We need a spring between the drive screw of a powered prosthetic ankle and the foot: 1,500 N/mm at the screw's pin, 150 pieces a year, good for three million strides.

Put the datum at that pin's centre. The pin is 8 mm across and 26 long, and the screw's eye on it is 12 mm thick and comes from above. As the ankle moves, the screw leans on the pin, from 12° forward with the toes up to 25° back with them down. The screw pulls up with 1.8 kN at push-off and pushes down with 1.6 kN at heel strike; the drive's peak is 2.9 kN.

The far end is clamped between two flat faces, the upper 39.5 mm below the datum from 82.5 mm ahead, the lower 50 mm below from 75.5 mm ahead, by two M8 bolts at 94 and 112.5 mm. Between pin and clamp there is a bracket above: its underside is 37.5 mm below the datum from 52.5 mm ahead on, and slopes up to 14 below at 12.5 ahead. Underneath, the heel's leaf slopes from 50.3 mm below at 69.5 mm ahead to 43.4 below at 15.5. The foot allows 36.5 mm of width. Damp gets in.

A leaf fits this flat room; a coil spring doesn't. Of the steels, 42CrMo4 can be milled soft, then hardened and tempered. Shot-peening gives the skin life under reversing load, and zinc flake keeps damp off.

The leaf is a cantilever, so it tapers toward the pin for an even stress. At 66 mm from the pin it is 36 mm wide and 8.1 thick, with a section modulus of 392 mm³. With the screw upright, the peak of 2.9 kN gives 2,900 × 66 / 392 = 490 MPa there, and push-off about 300.

It is clamped only on a raised pad, 10.5 mm thick. The working length starts with a radius outside the clamp, so nothing frets at the leaf's highly stressed root.

Behind, a post 4 mm thick rises to the pin. Its top carries an upright pull lengthwise, but its foot curves forward into the leaf and bends even then, to 2,900 × 20 / 130 = 450 MPa at the peak, and more when the screw leans forward. The worst is 12° forward: where the post runs into the leaf, 20 mm ahead of the pin and 38 below, the lever is 20 × cos 12° + 38 × sin 12° = 27.5 mm. The section there, 28.9 mm by 5.2, has a modulus of 130 mm³, so the peak gives 2,900 × 27.5 / 130 = 610 MPa, the most in the part. The steel must therefore be tempered to a yield of 900 MPa or more. The post's head is forked by 12.2 mm for the eye, and its bores are 7.99 mm, so the pin presses in.

The model, in build123d:

```python
"""Series spring. x points forward and z up; the origin lies 27.5 mm ahead of the pin's centre and 67 below it."""

import math
from collections import namedtuple
from build123d import *

Y = Vector(0, 1, 0)
Z = Vector(0, 0, 1)
CUT, KEEP = Mode.SUBTRACT, Mode.INTERSECT
COARSE = {2: 0.4, 2.5: 0.45, 3: 0.5, 4: 0.7, 5: 0.8, 6: 1, 8: 1.25}
EDGE = 0.3  # chamfer at the mouth of the pin's bore
DRILL_POINT = 140
Bore = namedtuple("Bore", "at way d depth kind pitch sink angle", defaults=("drill", 0, 0, 90))


def sin(degrees):
    return math.sin(math.radians(degrees))


def cos(degrees):
    return math.cos(math.radians(degrees))


def tan(degrees):
    return math.tan(math.radians(degrees))


def along(at, way):
    """The place of a piece whose z axis points that way."""
    return Plane(origin=at, z_dir=way).location


ANKLE = Vector(10, 0, 75)
ANKLE_ARM = 37.5
SPRING_PIN = Vector(ANKLE.X - ANKLE_ARM, 0, 67)
LINK_PIN_SEAT = 7.99
PIN_D = 8
EYE_W = 12
EYE_PLAY = 0.1
LEAF_HALF = 13
LEAF_WAIST = 18
LEAF_EYE_R = 8.5
LEAF_Z = 17
KEEL_Z = 27.5
FOOT_BOLTS = (66.5, 85)
LEAF_ROOT = 48
LEAF_END = 95
SERIES_SPRING = [(LEAF_END, LEAF_Z, 1), (LEAF_END, KEEL_Z, 1), (LEAF_ROOT, KEEL_Z), (LEAF_ROOT - 6, 26.3, 20), *((SPRING_PIN.X + x, z, r) for x, z, r in (
    (2, 33.4, 21), (2, 56, 5.5), (LEAF_EYE_R, 62.5, 5), (LEAF_EYE_R, SPRING_PIN.Z + LEAF_EYE_R, LEAF_EYE_R), (-LEAF_EYE_R, SPRING_PIN.Z + LEAF_EYE_R, LEAF_EYE_R), (-LEAF_EYE_R, 62.5, 5), (-2, 56, 5.5), (-2, 29.9, 25))),
    (LEAF_ROOT - 6, 18, 40), (LEAF_ROOT, LEAF_Z)]
LEAF_TAIL = [(LEAF_ROOT, -LEAF_WAIST, 60), (LEAF_END, -9, 4), (LEAF_END, 9, 4), (LEAF_ROOT, LEAF_WAIST, 60)]
SERIES_PLAN = [(-40, LEAF_HALF), (-40, -LEAF_HALF), (-15, -LEAF_HALF, 30), (10, -LEAF_WAIST, 60), *LEAF_TAIL, (10, LEAF_WAIST, 60), (-15, LEAF_HALF, 30)]
SERIES_HOLES = [Bore(SPRING_PIN + Y * LEAF_HALF, -Y, LINK_PIN_SEAT, 2 * LEAF_HALF + 1, "ream", sink=PIN_D + 2 * EDGE), *(Bore((x, 0, LEAF_Z), Z, 8.4, KEEL_Z - LEAF_Z + 0.5) for x in FOOT_BOLTS)]
SERIES_FORK = 58


def rect(a0, a1, b0, b1, r=0):
    return [(a0, b0, r), (a1, b0, r), (a1, b1, r), (a0, b1, r)]


def outline(corners):
    """A face through the corners, each rounded by its own radius."""
    spots, bends = [Vector(*c[:2]) for c in corners], []
    for k, (corner, p) in enumerate(zip(corners, spots)):
        r = corner[2] if len(corner) > 2 else 0
        a, b = (spots[k - 1] - p).normalized(), (spots[(k + 1) % len(spots)] - p).normalized()
        half = math.acos(max(-1, a.dot(b))) / 2
        bends.append([p + a * (r / math.tan(half)), p + (a + b).normalized() * (r / math.sin(half) - r), p + b * (r / math.tan(half))] if r else [p])
    edges = []
    for bend, following in zip(bends, bends[1:] + bends[:1]):
        if len(bend) == 3:
            edges.append(Edge.make_three_point_arc(*bend))
        if (following[0] - bend[-1]).length > 1e-6:
            edges.append(Edge.make_line(bend[-1], following[0]))
    return Face(Wire(edges))


def plan(corners, z0, z1, mode=Mode.ADD):
    """Extrudes an (x, y) outline."""
    extrude(Plane.XY.offset(z0) * outline(corners), z1 - z0, dir=Z, mode=mode)


def side(corners, y0, y1, mode=Mode.ADD):
    """Extrudes an (x, z) outline."""
    extrude(Plane.XZ.offset(-y0) * outline(corners), y1 - y0, dir=Y, mode=mode)


def pilot(hole):
    """Diameter and depth of what is drilled before a tap or reamer, and whether it ends in a point."""
    pitch = hole.pitch or COARSE.get(hole.d, 0)
    if hole.kind == "tap":
        return hole.d - pitch, hole.depth + 2 * pitch, True
    if hole.kind == "port":
        return hole.d - pitch, hole.depth + 1.7 * pitch, False
    if hole.kind == "ream" and hole.d <= 20:
        return round(hole.d - 0.2, 1), hole.depth + 0.6, True
    return hole.d, hole.depth, hole.kind == "drill"


def point_length(d):
    return d / 2 * cos(DRILL_POINT / 2) / sin(DRILL_POINT / 2)


def drill(holes):
    for hole in holes:
        d, depth, pointed = pilot(hole)
        mouth = [(hole.sink / 2, 0), (hole.d / 2, (hole.sink - hole.d) / 2 / tan(hole.angle / 2))] if hole.sink else [(hole.d / 2, 0)]
        beyond = [(d / 2, hole.depth), (d / 2, depth)] if depth > hole.depth else []
        section = outline([(0, 0), *mouth, (hole.d / 2, hole.depth), *beyond, (0, depth + pointed * point_length(d))])
        add(along(hole.at, hole.way) * Solid.revolve(Plane.XZ * section, 360, Axis.Z), mode=CUT)


# 1,500 N/mm at the eye. With the screw upright, the leaf's root takes -270 MPa at heel strike, +300 at push-off and +490 at the drive's peak of 2.9 kN
with BuildPart() as spring:
    side(SERIES_SPRING, -LEAF_WAIST - 1, LEAF_WAIST + 1)
    plan(SERIES_PLAN, 0, 90, KEEP)
    side(rect(-50, 0, SERIES_FORK, 90), -EYE_W / 2 - EYE_PLAY, EYE_W / 2 + EYE_PLAY, CUT)
    drill(SERIES_HOLES)

result = spring.part
```
